- Backs up a toggle clamp on the thin skirt of a lift table's floating top, and stops the top's sideways travel.
- Datum: the clamp's axis, level and square to the skirt, and the skirt's inner face.
- The skirt is 2.5 sheet. It reaches 39 below the axis and has a 16.5 hole for the clamp's M16 nose, which takes a nut 24 across flats inside.
- A steel channel runs across the top. Its flat back is 32 to one side of the axis, from 14.5 to 54.5 above it, and it ends 12.5 from the skirt.
- The frame's fixed block has its face 82.5 in from the skirt, from 9 above the axis to 51 below.
- The top must move at least 30 each way. The clamp's plunger draws back only 38, and its rubber tip is pressed 1.5 against the block when shut. The drawn-back tip so meets the block after 36.5, and the stop must act before then.
- Hand pushes reach 150 N.
- Oil and salt; 2,000 a year.

A 2.5 skirt alone would flex under the clamp, so I put an angle of 5 mm S235 behind it, laser cut and folded once.

- One leg lies on the skirt, 72 high, and stays 3 above the skirt's lower edge. Its hole is 17, a little wider than the skirt's 16.5, so the skirt locates the clamp and small welding errors do no harm.
- The other leg lies against the channel's back and is welded to it. This ties the skirt to the stiff part of the top.
- That second leg reaches 48.5 in from the skirt. Its end meets the frame's block after 82.5 - 48.5 = 34 of travel: more than the 30 asked, and 2.5 before the clamps' drawn-back tips would touch. A leg of 44.5 would allow the plunger's full 38, but that is 1.5 too late: the tips would meet the block after 36.5 and take the push.
- The stopping force runs along the leg, edge on, so it does not bend the plate.

It is powder coated with the top.

The part in build123d (millimetres):

```python
"""Clamp bracket. An angle about a clamp's axis. One leg backs the skirt; the other ties it to the channel, and its end stops the top on a corner block."""

from build123d import *

SIDES = (-1, 1)  # near, far
FAR = (0, 1, 0)
UP = (0, 0, 1)
FRAME_TUBE_W = 50
FRAME_IN = 225
CORNER_W = 40
CORNER_Y = FRAME_IN + FRAME_TUBE_W + CORNER_W / 2
TOP_W = 800
TOP_T = 2.5
CHANNEL_X = 600
CLAMP_X = 632
CLAMP_CRANK = 19
CLAMP_NOSE = 16
CLAMP_REACH = TOP_W / 2 - CORNER_Y - CORNER_W / 2
FLOAT = 2 * CLAMP_CRANK - 4  # the top stops 2.5 before the clamps' drawn-back tips meet the block
CLAMP_BRACKET_T, CLAMP_BRACKET_H, CLAMP_BRACKET_TOE = 5, 72, 22


def folded(line, t, r):
    """The section of a sheet t thick that follows a middle line, with bends of inner radius r."""
    points = [Vector(*p) for p in line]
    ways = [(b - a).normalized() for a, b in zip(points, points[1:])]
    corners = []
    for side in SIDES:
        row = []
        for p, a, b in zip(points, ways[:1] + ways, ways + ways[-1:]):
            turn = a.cross(b).Z * side
            row.append((p + Vector(UP).cross(a + b) * (side * t / 2 / (1 + a.dot(b))), 0 if abs(turn) < 1e-9 else r if turn > 0 else r + t))
        corners += row[::-side]
    face = Face(Wire.make_polygon([p for p, _ in corners]))
    for p, radius in corners:
        if radius:
            face = face.fillet_2d(radius, [face.vertices().sort_by_distance(p)[0]])
    return face


def drilling(at, way, *steps):
    """The room of a stepped hole that enters at a point: steps (diameter, depth), each with how it is cut if not by a twist drill."""
    first, *rest = [Solid.make_cylinder(d / 2, depth, Plane(at, z_dir=way)) for d, depth, *_ in steps]
    return first.fuse(*rest) if rest else first


mid = CLAMP_BRACKET_T / 2
heel = CHANNEL_X - CLAMP_X - mid
with BuildPart() as part:
    extrude(folded([(CLAMP_BRACKET_TOE, mid), (heel, mid), (heel, CLAMP_REACH - TOP_T - FLOAT)], CLAMP_BRACKET_T, CLAMP_BRACKET_T), CLAMP_BRACKET_H / 2, both=True)
    add(drilling((0, 0, 0), FAR, (CLAMP_NOSE + 1, CLAMP_BRACKET_T)), mode=Mode.SUBTRACT)

result = part.part
```
